Close the back of a dispensing machine's cabinet, 1010 mm wide, whose welded frame has 50.8 mm square corner legs. Heights are from the floor and x from the middle: the skin must hide the frame from 120 mm up to the top sheet's underside at 688, and meet side sheets that stop 50 mm short of the rear face. Frame rails cross behind it up to 183.5 and from 637 mm. An electrical plate of 876 x 330 mm, centred at 430, must pass through, behind a door held by six M5 screws at x = 0 and ±430, heights 241.5 and 628.5; the door's lower edge is at 233. Below the door go a C20 mains inlet with two M3 screws 42 mm apart, a snap-in switch for a 28.5 x 22 mm cut-out, and round sockets for 16 and 22 mm holes. We need 120 a year in a workshop with wet paste about.

This is a large sheet with many openings, so I laser-cut it from 1.52 mm DC01 and fold it twice; at 120 a year no die pays. The 50 mm returns wrap the legs, meet the side sheets and stiffen the upright edges. The skin is welded to the frame and powder-coated with it.

The door opening is 900 x 370 mm, which leaves 12 mm at each side of the electrical plate and 15 mm or more above and below. Its 8 mm corner radii avoid sharp inner corners.

The connectors sit in one row at 212 mm, between the lower rail's top at 183.5 and the door's edge at 233. The inlet and switch are at x = 380 and 290, and the signal sockets at -380 and -320, away from the mains. The M5 and M3 holes take clinch nuts, because 1.52 mm is too thin for a useful thread.

The model, in CadQuery:

```python
"""Rear skin."""

import cadquery as cq

SIDES = (-1, 1)
SKIN = 1.52
PANEL = 1.9
CLINCH = {3: (4.2, 6.3, 1.5), 4: (5.4, 7.9, 2), 5: (6.4, 8.7, 2)}  # clinch nuts in sheet: hole, body and height
HALF, SILL, DECK = 505, 120, 690  # half width, underside, top
RETURN = 50  # the front and rear skins fold round the legs
DOOR_OPENING, DOOR_LAP = (450, 250, 620), 17  # rear opening: half width, from, to
DOOR_SCREWS = [(x, z) for x in (-430, 0, 430) for z in (DOOR_OPENING[1] - DOOR_LAP / 2, DOOR_OPENING[2] + DOOR_LAP / 2)]
INLET_AT, INLET_SCREW, SWITCH_AT, SWITCH_CUT = (380, 212), 21, (290, 212), (28.5, 22)  # mains inlet and main switch
PENDANT_SOCKET_AT, NETWORK_SOCKET_AT = (-380, 212), (-320, 212)  # in the rear skin
FRAME_TOP = DECK - PANEL
KEY_HOLE, BUTTON_HOLE = 16.2, 22.3  # IEC 60947-5-1 panel holes


def holes(points, d):
    return cq.Workplane("XZ").pushPoints(points).circle(d / 2).extrude(SKIN)


def window(centre, width, height):
    return cq.Workplane("XZ").center(*centre).rect(width, height).extrude(SKIN)


def slab(half_width, back, radius):
    """An upright block from the ends of the returns to the back, with its rear corners rounded."""
    return (
        cq.Workplane("XY", origin=(0, -RETURN, SILL))
        .box(2 * half_width, back + RETURN, FRAME_TOP - SILL, centered=(True, False, False))
        .edges("|Z and >Y")
        .fillet(radius)
    )


half, low, high = DOOR_OPENING
skin = (
    slab(HALF, 0, 2 * SKIN)
    .cut(slab(HALF - SKIN, -SKIN, SKIN))
    .cut(window((0, (low + high) / 2), 2 * half, high - low).edges("|Y").fillet(8))
    .cut(window(INLET_AT, 33, 25).edges("|Y").fillet(2))  # IEC 60320 C20 inlet
    .cut(window(SWITCH_AT, *SWITCH_CUT))
    .cut(holes([(INLET_AT[0] + s * INLET_SCREW, INLET_AT[1]) for s in SIDES], CLINCH[3][0]))
    .cut(holes(DOOR_SCREWS, CLINCH[5][0]))
    .cut(holes([PENDANT_SOCKET_AT], KEY_HOLE))
    .cut(holes([NETWORK_SOCKET_AT], BUTTON_HOLE))
)

result = skin
```
